This part carries a robot's wrist and its oil bath. The datum is where the forearm axis meets the bend axis (x forward, y left, z up). The forearm's face at x −152 has M5 threads at y −27, z ±20 and y −44, z ±43.5, a screw from behind at y −111, z 3, and 4 mm dowels at y −30, z 0 and y −112, z 14. Two pinions enter there, at y −90, z −24 and y −93, z 24: bearings 32 across within 76 of the face, M35 x 1.5 clamp rings, 24 mm seals, and 22 x 12 needle bearings at 93. On the bend axis run two 80 mm gears between y −71 and −105, a 66 x 8 bearing at y −63 to −71 with a retainer on eight M3, 75 circle, and a 70 x 8 seal from y −53 outward. A lid closes y −106. Peak torque is 70 N m; 1,500 a year.

Shaft positions decide whether these gears run well, so one casting holds both pinions and the bend axis. It is A356, sand-cast with a core for the gear drum.

Both pinion bores are machined from the rear face in one set-up with the dowel holes. Each steps down from thread to bearing seat, seal and needle seat, so every piece goes in from the same end. The neck round them keeps at least 5 of metal at its bevelled corners. The drum is bored to 90, which leaves 5 round the gears. The bearing's seat there is only 7.8 deep, so its ring stands 0.2 proud and the retainer really clamps it. A 15 thick flange takes four screws from the front; the fifth comes from behind, where the neck leaves no room for a head. Eight M4 threads round the drum hold the lid.

The part in build123d (millimetres):

```python
"""Wrist gearbox. The origin lies on the forearm axis, 640 behind the datum, so the bend axis is at x = 640; y and z are the datum's."""

import math
from collections import namedtuple
from functools import cache
from itertools import count
from build123d import *

FOREARM_LENGTH = 640
UP = (0, 0, 1)
LEFT = (0, 1, 0)
RIGHT = (0, -1, 0)
FRONT = (1, 0, 0)
BACK = (-1, 0, 0)
ORIGIN = (0, 0, 0)
DRAFT = 1.5
LEAD_IN = 0.5  # chamfer at the mouth of each seat
EDGE = 0.4  # chamfer on turned edges
NIP = 0.2  # each crossed roller bearing stands so far out of its seat, and its retainer clamps it
MARK_DEPTH = 0.7  # the zero marks of two links stand in line when their axis is at 0
DOWEL_FREE = 4.02
PITCH = {3: 0.5, 4: 0.7, 5: 0.8, 6: 1, 8: 1.25, 10: 1.5, 12: 1.75, 16: 1.5, 24: 1.5, 35: 1.5}
CLEAR = {3: 3.4, 4: 4.5, 5: 5.5, 6: 6.6, 8: 9, 10: 11, 12: 13.5}


def sin(a):
    return math.sin(math.radians(a))


def tan(a):
    return math.tan(math.radians(a))


def level(z):
    """Sketch plane for a plan: (x, y)."""
    return Plane.XY.offset(z)


def side(y):
    """Sketch plane for a side view: (x, z)."""
    return Plane.XZ.offset(-y)


def across(x):
    """Sketch plane for a cross-section: (y, z)."""
    return Plane.YZ.offset(x)


def seat(at, way, turn=0):
    """The place of a piece whose z axis stands on a point of a face that looks one way."""
    way = Vector(way).normalized()
    first = Vector(LEFT if abs(way.X) > 0.9 else FRONT)
    return Plane(at, x_dir=first - way * first.dot(way), z_dir=way).location * Rot(0, 0, turn)


def on(place, at):
    return tuple((place * Pos(*at)).position)


def spaced(count, first=0):
    return [first + 360 * k / count for k in range(count)]


def ring(at, way, circle, angles):
    return [on(seat(at, way, a), (circle / 2, 0, 0)) for a in angles]


def shift(points, way, by):
    return [tuple(Vector(p) + Vector(way) * by) for p in points]


def box(u0, u1, v0, v1, r=0):
    return [(u0, v0, r), (u1, v0, r), (u1, v1, r), (u0, v1, r)]


def both_sides(corners):
    """An outline that is symmetric about v = 0, from its upper half."""
    return corners + [(u, -v, r) for u, v, r in corners[::-1] if v]


def neighbours(corners):
    points = [Vector(c[0], c[1]) for c in corners]
    return [(p, (points[k - 1] - p).normalized(), (points[(k + 1) % len(points)] - p).normalized()) for k, p in enumerate(points)]


def sense(corners):
    return math.copysign(1, sum(a[0] * b[1] - a[1] * b[0] for a, b in zip(corners, corners[1:] + corners[:1])))


def inset(corners, by):
    """The outline drawn in all round; the radii stay concentric."""
    drawn = []
    for (p, a, b), corner in zip(neighbours(corners), corners):
        turn = b.cross(a).Z * sense(corners)
        q = p + (a + b) * (by / turn)
        drawn.append((q.X, q.Y, corner[2] and max(corner[2] - math.copysign(1, turn) * by, 0.5)))
    return drawn


def outline(plane, corners):
    """A sketch from corners (u, v, radius)."""
    arcs = []
    for (p, a, b), (_, _, r) in zip(neighbours(corners), corners):
        half = a.get_angle(b) / 2
        arcs.append((p + a * (r / tan(half)), p + (a + b).normalized() * (r / sin(half) - r), p + b * (r / tan(half))) if r else (p, None, p))
    with BuildSketch(plane) as sketch:
        with BuildLine():
            for (start, middle, end), following in zip(arcs, arcs[1:] + arcs[:1]):
                if middle is not None:
                    ThreePointArc(start, middle, end)
                if (following[0] - end).length > 1e-4:
                    Line(end, following[0])
        make_face()
    return sketch.sketch


def prism(view, corners, low, high):
    with BuildPart() as body:
        extrude(outline(view(low), corners), amount=high - low, dir=view(1).origin)
    return body.part


def lofted(view, sections, ruled=True):
    with BuildPart() as body:
        loft([outline(view(at), corners) for at, corners in sections], ruled=ruled)
    return body.part


def drafted(view, corners, low, parting, high, edges=(0, 0)):
    """A cast body that draws off both ways from its parting, with a radius on the rim of each end."""
    with BuildPart() as body:
        add(lofted(view, [(at, inset(corners, abs(at - parting) * tan(DRAFT))) for at in sorted({low, parting, high})]))
        for end, r in zip((0, -1), edges):
            if r:
                fillet(body.faces().sort_by(Axis(ORIGIN, view(1).origin))[end].edges(), r)
    return body.part


def steps(start, *lands):
    """Points (radius, z) of a stepped diameter: where it starts, then (diameter, where it ends) in turn."""
    starts = [start] + [end for _, end in lands]
    return [(d / 2, z) for (d, end), begin in zip(lands, starts) for z in (begin, end)]


def broken(outside, inside, by=EDGE):
    """The half section of a turned piece, with its square outer edges chamfered."""
    section, points = outside + inside[::-1], []
    for k, (p, a, b) in enumerate(neighbours(section)):
        c = min(by, 0.4 * math.dist(section[k], section[k - 1]), 0.4 * math.dist(section[k], section[(k + 1) % len(section)]))
        points += [p + a * c, p + b * c] if p.X > 0 and c > 0.15 and b.cross(a).Z > 0.9 else [p]
    return [(round(p.X, 3), round(p.Y, 3)) for p in points]


def turned(outside, inside=None, by=EDGE):
    with BuildPart() as body:
        with BuildSketch(Plane.XZ):
            Polygon(*broken(outside, inside or [(0, outside[0][1]), (0, outside[-1][1])], by), align=None)
        revolve(axis=Axis.Z)
    return body.part


Cut = namedtuple("Cut", "kind way at size depth cored", defaults=[0])


def faced(way, floor, corners, stock=8):
    return Cut("face", way, floor, corners, stock)


def pocket(way, floor, corners, depth):
    return Cut("pocket", way, floor, corners, depth)


def bored(way, at, d, depth, cored=0):
    return Cut("bore", way, at, d, depth, cored)


def fitted(way, at, d, depth, cored=0):
    """An H7 seat with a lead-in."""
    return Cut("fit", way, at, d, depth, cored)


def sunk(way, floors, d, height):
    """A counterbore or spot face, given by its floor."""
    return Cut("bore", way, shift(floors, way, height), d, height)


def drilled(way, at, d, depth):
    return Cut("drill", way, at, d, depth)


def reamed(way, at, d, depth):
    return Cut("ream", way, at, d, depth)


def tapped(way, at, m, depth):
    return Cut("tap", way, at, m, depth)


def zero_mark(way, start, along, length=9):
    return Cut("mark", way, [start, *shift([start], along, length)], length, MARK_DEPTH)


def drill_point(d):
    """Drills over 25 have a flat bottom."""
    return d / 2 * tan(20) * (d <= 25)


def tap_drill(m):
    return round(m - PITCH[m] + 0.001, 1)


def first_drill(cut):
    """Diameter and depth of the drilled hole."""
    if cut.kind == "tap":
        return tap_drill(cut.size), cut.depth + 2 * PITCH[cut.size]
    return (round(cut.size - 0.2, 1), cut.depth + 1) if cut.kind == "ream" else (cut.size, cut.depth)


def hole_section(cut):
    r, depth = cut.size / 2, cut.depth
    wall = [(r + LEAD_IN, 0), (r, -LEAD_IN), (r, -depth)] if cut.kind == "fit" else [(r, 0), (r, -depth)]
    if cut.kind in ("tap", "ream"):
        d, depth = first_drill(cut)
        r = d / 2
        wall += [(r, -cut.depth), (r, -depth)]
    return [(0, -depth - drill_point(2 * r) * (cut.kind in ("drill", "tap", "ream"))), *wall[::-1], (0, 0)]


def cutters(cut):
    if cut.kind == "mark":
        face = Plane(cut.at[0], x_dir=Vector(cut.at[1]) - cut.at[0], z_dir=cut.way)
        return [lofted(face.offset, [(r - cut.depth, box(-r, cut.size + r, -r, r, r)) for r in (0.05, 2)])]
    with BuildPart() as cutter:
        if isinstance(cut.at, Plane):
            extrude(outline(cut.at, cut.size), amount=cut.depth, dir=cut.way)
        else:
            with BuildSketch(Plane.XZ):
                Polygon(*hole_section(cut), align=None)
            revolve(axis=Axis.Z)
    return [cutter.solid()] if isinstance(cut.at, Plane) else [seat(p, cut.way) * cutter.solid() for p in cut.at]


def machine(cuts):
    """Cuts the features from the part being built."""
    if cuts:
        add([solid for cut in cuts for solid in cutters(cut)], mode=Mode.SUBTRACT)


PINION_SEAT = 32
RING_THREAD = 35
RING_DEPTH = 11
WRIST_PINION_SPAN = 76
PINION_NECK, NEEDLE_SEAT, NEEDLE_WIDE, NEEDLE_Z = 16, 22, 12, 93


def pinion_seat(way, mouths, span):
    return [tapped(way, mouths, RING_THREAD, RING_DEPTH - 2 * PITCH[RING_THREAD]), fitted(way, shift(mouths, way, -RING_DEPTH), PINION_SEAT, span - RING_DEPTH)]


BAND = 467
WRIST_FACE = 488
HALF_HEIGHT = 50
BEAM_INNER = -20
BEAM_OUTER = -120
J5_PINION_AT, J6_PINION_AT = WRIST_PINIONS = (WRIST_FACE, -90, -24), (WRIST_FACE, -93, 24)
GEARBOX_SCREWS = [(WRIST_FACE, y, s * z) for y, z in ((-27, 20), (-44, 43.5)) for s in (-1, 1)]
GEARBOX_BACK_SCREW = (BAND, -111, 3)
GEARBOX_DOWELS = [(WRIST_FACE, -30, 0), (WRIST_FACE, -112, 14)]


def beam(outer, inner, outer_bevel=(16, 22), inner_bevel=(3, 3), r=(8, 2)):
    """Section of the forearm: crowned flanks, bevelled toward the flat top and bottom."""
    h = HALF_HEIGHT
    return both_sides([(inner, 0, 0), (inner - 1, h - inner_bevel[1], r[1]), (inner - 1 - inner_bevel[0], h, r[1]),
                       (outer + outer_bevel[0], h, r[0]), (outer + 1, h - outer_bevel[1], 2 * r[0]), (outer, 0, 0)])


X5 = FOREARM_LENGTH
GEARBOX_INNER, GEARBOX_OUTER, NOSE_R, J5_BEARING_Y, GEARBOX_FLANGE = -53, -106, 56, -71, 15
J5_RETAINER_CIRCLE = 75
J5_RETAINER_SCREWS = ring((X5, J5_BEARING_Y, 0), RIGHT, J5_RETAINER_CIRCLE, spaced(8, 22.5))
WRIST_COVER_SCREWS = [(X5 + x, GEARBOX_OUTER, s * z) for x, z in ((46, 19), (22, 44), (-24, 44), (-41, 40)) for s in (-1, 1)]
WRIST_COVER_PLAN = both_sides([(X5 + NOSE_R + 1, 24, 46), (X5 + 31, HALF_HEIGHT, 36), (X5 - 42, HALF_HEIGHT, 8), (X5 - 67, 25, 8)])
GEARBOX_CUTS = [
    faced(BACK, across(WRIST_FACE), box(-122, -18, -52, 52), 6),
    *pinion_seat(BACK, WRIST_PINIONS, WRIST_PINION_SPAN),
    fitted(BACK, shift(WRIST_PINIONS, FRONT, WRIST_PINION_SPAN), 24, 6, PINION_NECK + 3),  # seats of the pinions' seals
    fitted(BACK, shift(WRIST_PINIONS, FRONT, WRIST_PINION_SPAN + 6), NEEDLE_SEAT - 0.03, NEEDLE_Z + NEEDLE_WIDE - WRIST_PINION_SPAN - 6),
    bored(BACK, shift(WRIST_PINIONS, FRONT, NEEDLE_Z + NEEDLE_WIDE), PINION_NECK + 3, 25),
    reamed(BACK, GEARBOX_DOWELS, DOWEL_FREE, 7),
    tapped(BACK, [(WRIST_FACE, *GEARBOX_BACK_SCREW[1:])], 5, 12),
    drilled(BACK, GEARBOX_SCREWS, CLEAR[5], GEARBOX_FLANGE + 1),
    pocket(RIGHT, side(GEARBOX_OUTER), both_sides([(X5 + 70, 66, 11), (X5 - 27, 66, 11), (X5 - 68, 25, 10)]), 22),
    bored(RIGHT, [(X5, GEARBOX_OUTER, 0)], 90, J5_BEARING_Y + NIP - GEARBOX_OUTER, 50),
    fitted(RIGHT, [(X5, J5_BEARING_Y + NIP, 0)], 66, 8 - NIP, 50),
    bored(RIGHT, [(X5, J5_BEARING_Y + 8, 0)], 61, 4, 50),
    tapped(RIGHT, shift(J5_RETAINER_SCREWS, LEFT, NIP), 3, 6),
    tapped(RIGHT, WRIST_COVER_SCREWS, 4, 11),
    pocket(LEFT, side(GEARBOX_INNER), box(X5 - 70, X5 + 70, -64, 64, 11), 6),
    fitted(LEFT, [(X5, GEARBOX_INNER, 0)], 70, 8, 50),
    sunk(FRONT, shift(GEARBOX_SCREWS, FRONT, GEARBOX_FLANGE), 14, 22),
    zero_mark(UP, (X5, GEARBOX_INNER, HALF_HEIGHT), RIGHT),  # J5
]


@cache
def gearbox_skin():
    neck = [(WRIST_FACE + 12, beam(BEAM_OUTER, -34, inner_bevel=(46, 40), r=(8, 6))), (530, beam(BEAM_OUTER, -58, inner_bevel=(26, 28), r=(8, 6))),
            (570, beam(BEAM_OUTER, -58, inner_bevel=(26, 28), r=(8, 6))), (606, beam(-113, -56, (9, 22), (8, 8), (8, 6)))]
    with BuildPart() as skin:
        add(prism(across, beam(BEAM_OUTER, BEAM_INNER), WRIST_FACE - 6, WRIST_FACE + 20))
        add(drafted(level, box(WRIST_FACE - 4, WRIST_FACE + GEARBOX_FLANGE + 3, -140, 0), -60, 0, 60), mode=Mode.INTERSECT)
        add(lofted(across, neck))
        with BuildPart() as drum:
            add(prism(side, both_sides([(X5 + NOSE_R + 1.5, 0, 0), *WRIST_COVER_PLAN[:2], (X5 - 36, HALF_HEIGHT, 20), (X5 - 56, 22, 20), (X5 - 57, 0, 0)]), -110, -40))
            add(drafted(level, box(500, 720, GEARBOX_OUTER - 4, GEARBOX_INNER + 4), -60, 0, 60), mode=Mode.INTERSECT)
    return skin.part


@cache
def gearbox_room():
    with BuildPart() as room:
        with Locations(seat((X5, 0, 0), LEFT)):
            add(turned(steps(-125, (78, J5_BEARING_Y - 3), (55, -40)), by=2))
    return room.part


with BuildPart() as gearbox:
    add(gearbox_skin())
    add(gearbox_room(), mode=Mode.SUBTRACT)
    machine(GEARBOX_CUTS)

result = gearbox.part
```
